- Takes the drive from a servo motor's pinion and passes it, slower, to the second gear.
- Datum: axis of a fixed 1.0 pin, z 0 on the thrust pad that the gear stands on, mm.
- Motor pinion: 9 teeth, module 0.2, 20 degrees, shift +0.5, tip 2.34, 5.00 away, z -0.3 to 1.2.
- Second gear's wheel: 44 teeth, module 0.2, shift -0.69, tip 8.9, 5.35 away on the other side, z 1.1 to 2.2. Keep 0.2 from its underside after 0.1 of end float.
- A shaft 1.89 across stands on that second axis.
- The third gear rests on this one at z 2.6.
- Reductions: about 4.5 in, 4.4 out.
- 8.5 mN m at stall, 4,610 rpm, greased.
- Smallest hob in the shop: module 0.3.
- Quantity: 30,000 yearly.

With 9 teeth on the motor and 5.00 between centres, the wheel gets 41 teeth of module 0.2. Its tip of 8.4 passes the neighbouring shaft with 0.2 to spare. The pinion needs 44 / 4.4 = 10 teeth, with a shift of +0.45 to suit the 5.35 centres and avoid undercut.

Such teeth are finer than the hob, so wheel and pinion are one metal injection moulding. That also avoids a pressed joint on a pinion with only 0.33 of wall. The bore is reamed to 1.01, and the part is case-hardened against wear at 4,610 rpm.

The wheel is 0.8 wide: float and gap take the remaining 0.3 under the second gear. That is enough, as the wheel's tooth force is only 8.5 / 3.85 = 2.2 N before friction. The total height is 2.6, so the top face carries the third gear. The wheel's backlash allowance is 0.04.

The model, in build123d:

```python
"""First gear."""

import math
from collections import namedtuple
from build123d import *

Teeth = namedtuple("Teeth", "module count shift tip_d backlash root_fillet", defaults=[0, 0])
WHEEL_1 = Teeth(0.2, 41, -0.5, 8.4, 0.04)
PINION_2 = Teeth(0.2, 10, 0.45, 2.54)
PRESSURE_ANGLE = 20
PIN_D = 1
RUNNING_PLAY = 0.01
BORE_LEAD = 0.1
WHEEL_1_B = 0.8
WHEEL_2_B = 1.1
THRUST_H = 0.2
END_FLOAT, WHEEL_GAP = 0.1, 0.2
GEAR_1_Z = THRUST_H
GEAR_2_Z = GEAR_1_Z + WHEEL_1_B + END_FLOAT + WHEEL_GAP
GEAR_3_Z = GEAR_2_Z + WHEEL_2_B + 2 * END_FLOAT + WHEEL_GAP
GEAR_1_H = GEAR_3_Z - GEAR_1_Z


def polar(radius, degrees):
    return radius * math.cos(math.radians(degrees)), radius * math.sin(math.radians(degrees))


def gear_outline(teeth):
    """Involute teeth with round roots; the first tooth points along +X."""
    module, count, shift, tip_d, backlash, root_fillet = teeth
    angle = math.radians(PRESSURE_ANGLE)
    pitch_r, tip_r = module * count / 2, tip_d / 2
    base_r, root_r = pitch_r * math.cos(angle), pitch_r - (1.25 - shift) * module
    foot_r = root_r + module / 8
    thickness = module * (math.pi / 2 + 2 * shift * math.tan(angle)) - backlash

    def half(radius):
        roll = math.acos(min(1, base_r / radius))
        return math.degrees(thickness / (2 * pitch_r) + math.tan(angle) - angle - math.tan(roll) + roll)

    start_r = max(base_r, foot_r)
    flank = [start_r + (tip_r - start_r) * share for share in (0, 0.15, 0.4, 0.7, 1)]
    if start_r - foot_r < module / 4:
        foot_r = start_r
    pitch = 360 / count
    with BuildSketch() as outline:
        with BuildLine():
            for at in (k * pitch for k in range(count)):
                for side in (-1, 1):
                    Spline(*[polar(r, at + side * half(r)) for r in flank])
                    if foot_r < start_r:
                        Line(polar(foot_r, at + side * half(foot_r)), polar(start_r, at + side * half(foot_r)))
                ThreePointArc(*[polar(tip_r, at + side * half(tip_r)) for side in (-1, 0, 1)])
                ThreePointArc(polar(foot_r, at + half(foot_r)), polar(root_r, at + pitch / 2), polar(foot_r, at + pitch - half(foot_r)))
        make_face()
        if root_fillet:
            fillet([v for v in outline.vertices() if math.hypot(v.X, v.Y) < foot_r + 0.01], root_fillet)
    return outline.sketch


wheel = WHEEL_1
wheel_b = WHEEL_1_B
pinion = PINION_2
height = GEAR_1_H
bore_d = PIN_D + RUNNING_PLAY

with BuildPart() as gear:
    extrude(gear_outline(wheel), amount=wheel_b)
    extrude(Pos(0, 0, wheel_b) * gear_outline(pinion), amount=height - wheel_b)
    with Locations(Rot(180, 0, 0)):
        CounterSinkHole(bore_d / 2, bore_d / 2 + BORE_LEAD, height, 90)

result = gear.part
```
